Forty times a year an unpowered wheel of a 10 t transfer cart needs a hub that turns on a fixed axle. From the wheel's seating face as datum, the wheel centres on 140 mm, takes six M16 bolts on 180 mm through an 18 mm disc, and has a rim that overhangs the hub inboard with 224 mm clear; two taper roller bearings, 60 x 110 x 23.75, have their inner shoulders 14.25 mm inboard and 56 mm outboard, a 110 x 12 seal closes the inboard side, and a fixed plate stands 59 mm inboard. The axle ends 96 mm outboard, under a cap with a 9 mm spigot and three M6 screws on 125 mm. The tyre's load, up to 35 kN with shocks, acts 55 mm outboard, in wet and dirt.

Turning this from a solid steel bar of 214 x 160 mm would start with 45 kg and leave about 11.5. A sand casting in ductile iron with one core comes close to the shape, and forty a year pay for a simple pattern.

The barrel is 140 mm outside and 160 mm long. It starts 53 mm inboard, 6 mm clear of the fixed plate, and ends 107 mm outboard, so the cap's spigot stays 2 mm off the axle. The flange, 214 mm across, passes inside the rim. At 20 mm thick it gives the M16 bolts a full thread.

The load stands still while the hub turns, so loose outer rings would creep. Their seats are therefore bored 0.05 mm under 110. Between them the bore narrows to 98 mm, which makes both shoulders.

Seats, pilot and flange face are turned. The M6 holes lie in the middle of the 15 mm end wall, threaded 13 mm deep.

The model, in build123d:

```python
"""Hub. z = 0 is its inboard end and z points outboard; the wheel's seating face lies at z = 53.

Values named _X count from the steering axis between the twin wheels, 244 mm inboard of that face.
"""

import math
from build123d import *

BEARING_OD = 110
BEARING_T = 23.75
INNER_BEARING_X, OUTER_BEARING_X = 206, 300  # their inboard ends
HUB_X, HUB_L, HUB_PILOT, HUB_PLAY, HUB_WAIST, CUP_PRESS = 191, 160, 140, 0.04, 98, 0.05
FLANGE_X = 224
FLANGE_T = 20
FLANGE_D = 214
WHEEL_X = FLANGE_X + FLANGE_T
WHEEL_PCD, WHEEL_M, WHEEL_BOLTS = 180, 16, 6
CAP_PCD = 125
CAP_M = 6
CAP_SCREWS = 3
HIGH = (Align.CENTER, Align.CENTER, Align.MAX)


def polar(radius, angle):
    return radius * math.cos(math.radians(angle)), radius * math.sin(math.radians(angle))


def bolt_circle(pcd, count, start=0, at=(0, 0)):
    return [(at[0] + x, at[1] + y) for x, y in (polar(pcd / 2, start + 360 * k / count) for k in range(count))]


WHEEL_HOLES, CAP_HOLES = bolt_circle(WHEEL_PCD, WHEEL_BOLTS), bolt_circle(CAP_PCD, CAP_SCREWS)


def half_section(points):
    """What is revolved about z, from (diameter, z) points."""
    with BuildSketch(Plane.XZ) as section:
        Polygon(*[(d / 2, z) for d, z in points], align=None)
    return section.sketch


HUB_D, CUP_SEAT_D = HUB_PILOT - HUB_PLAY, BEARING_OD - CUP_PRESS
HUB_FLANGE = (FLANGE_X - HUB_X, WHEEL_X - HUB_X)
HUB_SHOULDERS = (INNER_BEARING_X + BEARING_T - HUB_X, OUTER_BEARING_X - HUB_X)
HUB_OUTSIDE = [(HUB_D - 2, 0), (HUB_D, 1), (HUB_D, HUB_FLANGE[0]), (FLANGE_D, HUB_FLANGE[0]), (FLANGE_D, HUB_FLANGE[1]), (HUB_D, HUB_FLANGE[1]), (HUB_D, HUB_L - 1), (HUB_D - 2, HUB_L)]
HUB_INSIDE = [(CUP_SEAT_D + 1.2, 0), (CUP_SEAT_D, 1.5), (CUP_SEAT_D, HUB_SHOULDERS[0]), (HUB_WAIST, HUB_SHOULDERS[0]),
              (HUB_WAIST, HUB_SHOULDERS[1]), (CUP_SEAT_D, HUB_SHOULDERS[1]), (CUP_SEAT_D, HUB_L - 1.5), (CUP_SEAT_D + 1.2, HUB_L)]
CAP_THREAD, CAP_DRILLED = 13, 17

with BuildPart() as hub:
    revolve(half_section(HUB_OUTSIDE + HUB_INSIDE[::-1]), Axis.Z)
    with Locations(*WHEEL_HOLES):
        Hole(WHEEL_M / 2)
    with Locations(*[(x, y, HUB_L) for x, y in CAP_HOLES]):
        Cylinder(CAP_M / 2, CAP_THREAD, align=HIGH, mode=Mode.SUBTRACT)
        Cylinder((CAP_M - 1) / 2, CAP_DRILLED, align=HIGH, mode=Mode.SUBTRACT)

result = hub.part
```
